This piece carries one microscope slide flat, specimen up, and closes the identical piece below it, so that 1 to 25 slides stack at a 5 mm pitch. Slides are 75 to 76.2 x 25 to 26 x 1 to 1.2 mm and are lifted out with gloved fingers; a neighbour must stay off their middle 65 x 24 mm. A piece is set down behind its place, slides forward to a stop and clicks. It withstands a 5 N pull back, opens with a fingertip, and takes a 2.5 mm cable tie through the stack. The long sides stay smooth for writing. It sees -80 to +80 °C, water, detergent and 70% ethanol, a 50 N thumb in the middle, and a 50 N push shut. The maker, a moulder, needs 1,000,000 a year; its tools have straight-drawing slides but no lifters, and long walls need about 0.7 mm.

High-impact polystyrene suits the cold and the cleaning, and injection moulding gives rails, spring and pocket in one shot. The pocket, 77.1 x 26.3 mm, leaves the widest slide about 0.1 mm at -80 °C, which needs a test. Its floor is flat for 54 mm and then falls 1.2 mm to each end, so pressing one end of the glass raises the other.

Four inward lips on each rim, which is about 0.7 mm thick, hold four outward toes of the piece above, with 0.55 mm of overlap. The channel under the lips runs out over the low rear wall, because a straight slide has to leave that way. The toes open outward for the side slides.

At the front, a slot frees part of a 1.1 mm tab as a leaf spring. Its two pegs, one above and one below, overlap their neighbours' by 0.65 mm. A gusset under the root stiffens the tab at the slot's end. A 3.8 mm hole in the fixed part takes the tie. The pull, the thumb and the push shut still need a test.

CAD program (build123d, mm):

```python
"""Tray."""

from math import radians, tan
from build123d import *

LENGTH, WIDTH, HEIGHT = 79.4, 29.3, 6.2
PITCH = 5  # height of a wall, and from tray to tray in a stack
FOOT = HEIGHT - PITCH  # the lugs and ribs reach this far below the walls, for lips and toes that fill
FRONT_R, REAR_R, EDGE_R = 0.8, 0.4, 0.25
DRAFT, INNER_DRAFT = 1, 0.5  # the lesser one in the pocket and on the ribs
SLOPE, INNER_SLOPE = tan(radians(DRAFT)), tan(radians(INNER_DRAFT))
POCKET_L, POCKET_W, POCKET_R, LEAD_IN = 77.1, 26.3, 0.1, 0.5
SEAT_Z, WELL_Z, SEAT_L = 3.5, 2.3, 54
RAMP_L = (POCKET_L - SEAT_L) / 2
FLOOR, UNDER_R = 1.5, 0.4  # under the wells the floor ramps down to the walls' lower edge
UNDER_Z = SEAT_Z - FLOOR
MARK_D, MARK_DEPTH, MARK_GRID = 6.5, 0.1, (21.5, 16, 3, 2)  # ejector marks, set in from the rail cores
RIM = 0.7
RIM_EDGE = (0.4, 0.5)  # width and height of the bevel between the lips, which leads the toes down
HOOKS, HOOK_L, HOOK_PITCH = 4, 8, 21.5
LIP_W, LIP_EDGE = 0.7, 0.15
LIP_T, HOOK_SLOPE = 0.6, tan(radians(12))  # lips and toes are this thick at the root, and meet on a self-locking slope
PLAY, RISE = 0.15, 0.2  # on each side of the lugs; above and below the toes
LUG_T, HEEL = 0.8, 0.6  # the heel is bevelled to clear the cover glass below
TOE_EDGE, NOSE = (0.3, 0.2), (2, 0.3, 0.2)  # bevel under the toe; length of its nose, and what that loses in width and height
STEP_Z = PITCH - RISE
RIM_Y = WIDTH / 2 - RIM
LIP_Y = RIM_Y - LIP_W
NECK_Y, TOE_Y = LIP_Y - PLAY, RIM_Y - PLAY
FRONT_X = POCKET_L / 2 + (STEP_Z - WELL_Z) * INNER_SLOPE  # inside of the front wall
HOOK_XS = [(i - (HOOKS - 1) / 2) * HOOK_PITCH for i in range(HOOKS)]
RIB_T, RIB_L, RIB_H = 1.2, 24, 1.6  # the front rib is the stop, the rear one shuts the channel over the rear wall
REAR_RIB_X = -39.3  # its outer face
PAD_X, PAD_Y, PAD_W = 35, 9, 1  # four pads keep the slide below in its pocket by its bare ends
TAB_L, TAB_T, TAB_R = 9.6, 1.1, 4
SLOT_W, SLOT_END = 1, 1.2
GUSSET_L, GUSSET_W, GUSSET_H = 8.5, 4.5, 1.5  # a straight bar under the root keeps the bending off the slot's end
GUSSET_R, GUSSET_DRAFT, GUSSET_RAMP = 0.6, 5, 3  # its blends, the draft of its sides, and its run-out toward the tip
GUSSET_Y = SLOT_END + (SLOT_W - GUSSET_W) / 2
HOLE_D, HOLE_AT = 3.8, (44, -9.8)
PEG_X, PEG_Y = 44.6, 7.5
PEG_L, PEG_W, PEG_TOP_W, PEG_R = 3, 2.6, 1.2, 0.3
CATCH = 0.65  # overlap of the pegs of two trays, of which the rails' play takes RISE
PEG_GAP = 0.45  # between their catch faces at the stop, so that the pegs, which lean as the tabs bend, click before it
PEG_H = (PITCH - TAB_T + CATCH) / 2
TAB_Z = HEIGHT - TAB_T
TIP_X = LENGTH / 2 + TAB_L
SLOT_X = (LENGTH + SLOT_W) / 2


def under_lip(y):
    """Height of the lips' underside."""
    return HEIGHT - LIP_T + (RIM_Y - y) * HOOK_SLOPE


def over_toe(y):
    """Height of the toes' upper face."""
    return under_lip(y) - PITCH - RISE


def make_room(length, width, z, floor_z, fall, radius, side, lean):
    """A room of this size at z, which opens upward (side 1) or downward (side -1) from a floor whose ramps drop by fall."""
    end_z, far_z = floor_z - fall / RAMP_L * (LENGTH - SEAT_L) / 2, floor_z + side * HEIGHT
    with BuildPart() as room:
        with BuildSketch(Plane.XY.offset(z)):
            Rectangle(length, width)
        extrude(amount=HEIGHT)
        draft(room.faces().filter_by(Plane.XY, reverse=True), Plane.XY.offset(z), -side * lean)
        with BuildSketch(Plane.XZ):
            with BuildLine():
                Polyline((0, floor_z), (SEAT_L / 2, floor_z), (LENGTH / 2, end_z), (LENGTH / 2, far_z), (0, far_z))
                mirror(about=Plane.YZ)
            make_face()
        extrude(amount=WIDTH, both=True, mode=Mode.INTERSECT)
        floor = room.edges().filter_by_position(Axis.Z, end_z, floor_z + radius)
        fillet(floor - floor.sort_by_distance((0, 0, floor_z)).filter_by(Axis.Y)[:2], radius)
    return room.part


def make_recess():
    """The pocket, and above its step the channel, which is open at the rear."""
    pocket = make_room(POCKET_L, POCKET_W, WELL_Z, SEAT_Z, SEAT_Z - WELL_Z, POCKET_R, 1, INNER_DRAFT)
    edge_y, edge_z = RIM_Y + RIM_EDGE[0], HEIGHT - RIM_EDGE[1]
    with BuildPart() as recess:
        with BuildSketch(Plane.YZ.offset(FRONT_X)):
            with BuildLine():
                Polyline((0, STEP_Z), (RIM_Y, STEP_Z), (RIM_Y + (edge_z - STEP_Z) * SLOPE, edge_z), (edge_y, HEIGHT),
                         (edge_y, 2 * HEIGHT), (0, 2 * HEIGHT))
                mirror(about=Plane.YZ)
            make_face()
        extrude(amount=LENGTH, dir=(-1, 0, 0))
        draft(recess.faces().sort_by(Axis.X)[-1], Plane.XY.offset(STEP_Z), -INNER_DRAFT)
        add(pocket)
        chamfer(recess.edges().filter_by(Axis.Y).sort_by_distance((-FRONT_X, 0, STEP_Z))[0], LEAD_IN)
        with Locations((0, 0, SEAT_Z)), GridLocations(*MARK_GRID):
            Cylinder(MARK_D / 2, 2 * MARK_DEPTH)
    return recess.part


def make_hooks():
    """A lip on the +y rim, and the lug below it."""
    root_y, back_y, nose_x = RIM_Y + RIM_EDGE[0], NECK_Y - LUG_T, HOOK_L / 2 - NOSE[0]
    with BuildPart() as hooks:
        # The toe, whose nose tapers in width and height to find its way under a lip
        with BuildSketch(Plane.YZ):
            Polygon((NECK_Y, 0), (TOE_Y - TOE_EDGE[0], 0), (TOE_Y, TOE_EDGE[1]), (TOE_Y, over_toe(TOE_Y)),
                    (NECK_Y, over_toe(NECK_Y)), align=None)
        extrude(amount=HOOK_L / 2, both=True)
        for normal in ((NOSE[1] / NOSE[0], 1, 0), (NOSE[2] / NOSE[0], HOOK_SLOPE, 1)):
            split(bisect_by=Plane((nose_x, TOE_Y, over_toe(TOE_Y)), z_dir=normal), keep=Keep.BOTTOM)

        # The lug's neck and the lip
        with BuildSketch(Plane.YZ):
            Polygon((back_y, HEEL), (back_y + HEEL, 0), (NECK_Y, 0), (NECK_Y, UNDER_Z), (back_y - UNDER_Z * SLOPE, UNDER_Z), align=None)
            Polygon((LIP_Y, under_lip(LIP_Y)), (root_y, under_lip(root_y)), (root_y, HEIGHT),
                    (LIP_Y + LIP_EDGE, HEIGHT), (LIP_Y, HEIGHT - LIP_EDGE), align=None)
        extrude(amount=HOOK_L / 2, both=True)
    return hooks.part


def make_ribs():
    """The stop rib, the rear rib, and the two pads on each."""
    with BuildPart() as ribs:
        with BuildSketch(Plane.XY.offset(RIB_H)):
            with Locations((FRONT_X + RIB_H * INNER_SLOPE - RIB_T / 2, 0)):
                Rectangle(RIB_T, RIB_L)
            with GridLocations(PAD_X + FRONT_X, 2 * PAD_Y, 2, 2):
                Rectangle(FRONT_X - PAD_X, PAD_W)
        extrude(amount=-RIB_H, taper=INNER_DRAFT)
        with BuildSketch(Plane.YZ.offset(REAR_RIB_X)):
            Polygon((-RIB_L / 2, 0), (RIB_L / 2, 0), (TOE_Y, FOOT), (TOE_Y, RIB_H), (-TOE_Y, RIB_H), (-TOE_Y, FOOT), align=None)
        extrude(amount=RIB_T)
    return ribs.part


def make_peg():
    """A quarter-round tooth on z = 0: catch face at x = 0, cam toward -x."""
    with BuildPart() as peg:
        with BuildSketch(Plane.XZ):
            Ellipse(PEG_L, PEG_H)
            Polygon((-PEG_L, 0), (0, 0), (-PEG_H * SLOPE, PEG_H), (-PEG_L, PEG_H), align=None, mode=Mode.INTERSECT)
        extrude(amount=PEG_W, both=True)
        with BuildSketch(Plane.YZ):
            Polygon((-PEG_W / 2, 0), (PEG_W / 2, 0), (PEG_TOP_W / 2, PEG_H), (-PEG_TOP_W / 2, PEG_H), align=None)
        extrude(amount=2 * PEG_L, both=True, mode=Mode.INTERSECT)
        fillet(peg.edges().filter_by(GeomType.LINE, reverse=True).sort_by(SortBy.LENGTH)[-2:], PEG_R)
    return peg.part


def make_tab():
    """The tab hangs on the near part of the front wall; beyond the slot's end it is the latch's spring."""
    with BuildPart() as tab:
        with BuildSketch(Plane.XY.offset(HEIGHT)) as plan:
            Polygon((POCKET_L / 2, -WIDTH / 2), (TIP_X, -WIDTH / 2), (TIP_X, WIDTH / 2), (LENGTH / 2, WIDTH / 2),
                    (LENGTH / 2, PEG_Y), (POCKET_L / 2, PEG_Y), align=None)
            with Locations((SLOT_X, SLOT_END + WIDTH / 2)):
                SlotOverall(WIDTH, SLOT_W, rotation=90, mode=Mode.SUBTRACT)
            fillet(plan.vertices().group_by(Axis.X)[-1], TAB_R)
            fillet(plan.vertices().group_by(Axis.Y)[-1].sort_by(Axis.X)[0], FRONT_R)
            with Locations(HOLE_AT):
                Circle(HOLE_D / 2, mode=Mode.SUBTRACT)
        extrude(amount=-TAB_T - GUSSET_H, taper=DRAFT)

        # Of that blank, the plate and the gusset stay
        with BuildSketch(Plane.YZ) as section, Locations((GUSSET_Y, TAB_Z)):
            Rectangle(2 * WIDTH, HEIGHT, align=(Align.CENTER, Align.MIN))
            Trapezoid(GUSSET_W, GUSSET_H, 90 - GUSSET_DRAFT, rotation=180, align=(Align.CENTER, Align.MIN))
            fillet(section.vertices().filter_by_position(Axis.X, -WIDTH / 2, WIDTH / 2), GUSSET_R)
        extrude(amount=LENGTH, mode=Mode.INTERSECT)
        with BuildSketch(Plane.XZ), Locations((LENGTH / 2 + GUSSET_L, TAB_Z)):
            Polygon((0, 0), (-GUSSET_RAMP, -GUSSET_H), (TAB_L, -GUSSET_H), (TAB_L, 0), align=None)
        extrude(amount=WIDTH, both=True, mode=Mode.SUBTRACT)
    return tab.part


recess, hooks, ribs, tab, peg = make_recess(), make_hooks(), make_ribs(), make_tab(), make_peg()
hollow = make_room(LENGTH - 2 * UNDER_R, 2 * NECK_Y, 0, UNDER_Z, UNDER_Z - FOOT, UNDER_R, -1, DRAFT)
with BuildPart() as tray:
    # Body and tab
    with BuildSketch(Plane.XY.offset(HEIGHT)) as plan:
        Rectangle(LENGTH, WIDTH)
        fillet(plan.vertices().group_by(Axis.X)[-1], FRONT_R)
        fillet(plan.vertices().group_by(Axis.X)[0], REAR_R)
    extrude(amount=-PITCH, taper=DRAFT)
    fillet(tray.edges().group_by(Axis.Z)[0], EDGE_R)
    add(tab)

    # Hollow, pocket and channel; then the ribs, the rails and the two pegs
    add([hollow, recess], mode=Mode.SUBTRACT)
    add(ribs)
    with Locations([(x, 0, 0) for x in HOOK_XS]):
        add([hooks, hooks.mirror(Plane.XZ)])
    with Locations((PEG_X, PEG_Y, HEIGHT)):
        add(peg)
    with Locations((PEG_X + PEG_GAP, PEG_Y, TAB_Z)):
        add(peg, rotation=(0, 180, 0))  # catches behind the peg of the tray below

result = tray.part
```
